We need the last gear of a small robot's drive, which turns the wheel. It spins with the wheel on a fixed 3 mm steel axle, 19 mm above the floor. All positions are from its inboard face, outward positive.

A nylon gear drives it at 5:1: 10 teeth, module 0.5, 20°, profile shift +0.3, centres 15.05 mm, teeth from −1.0 to 2.9 mm. That gear also has a 25.7 mm disc ending at −1.0 mm. Inboard thrust goes to a fixed face at −0.2 mm.

The hub's flat face lies at 1.5 mm. In it is a socket 4.4 mm deep, shaped as 12 teeth of module 0.5 without shift and 0.025 mm tight all round. The hub has its own bearing farther out, but none at this end.

Torque reaches 71 mN m at stall, speed 144 rpm. Make 6,000 a year, to run dry.

Fifty teeth give the 5:1. A profile shift of −0.3 balances the driver's +0.3 and keeps the centre distance. The tips then measure 25.7 mm across and clear the floor by 6.1 mm. Acetal suits the nylon driver and runs dry on steel.

The toothed disc fills the 1.5 mm up to the hub's face. It stays within the driver's teeth through the wheel's end play.

A 12-tooth boss plugs into the hub and carries the torque on its flanks: 71 mN m at a 3 mm pitch radius is 24 N, shared by twelve teeth. The boss is 4 mm long in a 4.4 mm socket, so the flat faces meet before it bottoms. Its tips are bevelled to start the tight fit.

The 3.1 mm bore runs through disc and boss, 5.5 mm in all, and serves as the wheel's inner bearing. Moulding teeth, boss and bore in one mould half keeps them concentric.

CAD program (build123d, mm):

```python
"""Wheel gear."""

import math
from build123d import *

SIDES = (1, -1)  # left, right
LEAD_IN = 0.3
MODULE = 0.5
PRESSURE_ANGLE = 20
LARGE_TEETH = 50
DOG_TEETH = 12  # the wheel gear's boss, which drives the hub
SHIFT = 0.3  # + on the small wheels, - on the large ones
THINNING = 0.03  # of each tooth
GEAR_W = 1.5
DOG_L = 4
GEAR_PLAY = 0.1  # in the bore; with this and the same play in the driver's bore taken up, the contact ratio is 1.19
AXLE_D = 3


def polar(radius, radians):
    return radius * math.cos(radians), radius * math.sin(radians)


def gear_outline(teeth, shift, tight=0):
    """Involute teeth with round roots; one tooth points along +x. tight: so much smaller all round."""
    alpha = math.radians(PRESSURE_ANGLE)
    pitch_r = MODULE * teeth / 2
    base_r = pitch_r * math.cos(alpha)
    tip_r = pitch_r + MODULE * (1 + shift) - tight
    root_r = pitch_r - MODULE * (1.25 - shift) - tight
    foot_r = root_r + 0.3 * MODULE
    start_r = max(base_r, foot_r)
    thickness = MODULE * (math.pi / 2 + 2 * shift * math.tan(alpha)) - THINNING - 2 * tight

    def half(radius):
        pressure = math.acos(min(base_r / radius, 1))
        return thickness / (2 * pitch_r) + math.tan(alpha) - alpha - math.tan(pressure) + pressure

    step = 2 * math.pi / teeth
    with BuildSketch() as outline:
        with BuildLine():
            for k in range(teeth):
                a = k * step
                for way in SIDES:
                    ThreePointArc(*[polar(r, a + way * half(r)) for r in (start_r, (start_r + tip_r) / 2, tip_r)])
                    if start_r > foot_r:
                        Line(polar(foot_r, a + way * half(foot_r)), polar(start_r, a + way * half(start_r)))
                ThreePointArc(polar(tip_r, a - half(tip_r)), polar(tip_r, a), polar(tip_r, a + half(tip_r)))
                ThreePointArc(polar(foot_r, a + half(foot_r)), polar(root_r, a + step / 2), polar(foot_r, a + step - half(foot_r)))
        make_face()
    return outline.sketch


def bore_mouth(builder):
    """The lowest full circle of a wheel, where its shaft comes in."""
    return builder.edges().filter_by(GeomType.CIRCLE).filter_by(lambda e: e.is_closed).sort_by(Axis.Z)[0]


with BuildPart() as gear:
    extrude(gear_outline(LARGE_TEETH, -SHIFT), GEAR_W, dir=(0, 0, 1))
    extrude(gear_outline(DOG_TEETH, 0), GEAR_W + DOG_L, dir=(0, 0, 1))
    with BuildSketch(Plane.XZ):  # lead-in of the boss
        tip, top = MODULE * (DOG_TEETH + 2) / 2, GEAR_W + DOG_L
        Polygon((tip - 2 * LEAD_IN, top), (tip + LEAD_IN, top), (tip + LEAD_IN, top - 3 * LEAD_IN), align=None)
    revolve(axis=Axis.Z, mode=Mode.SUBTRACT)
    Hole((AXLE_D + GEAR_PLAY) / 2)
    chamfer(bore_mouth(gear), LEAD_IN)

result = gear.part
```
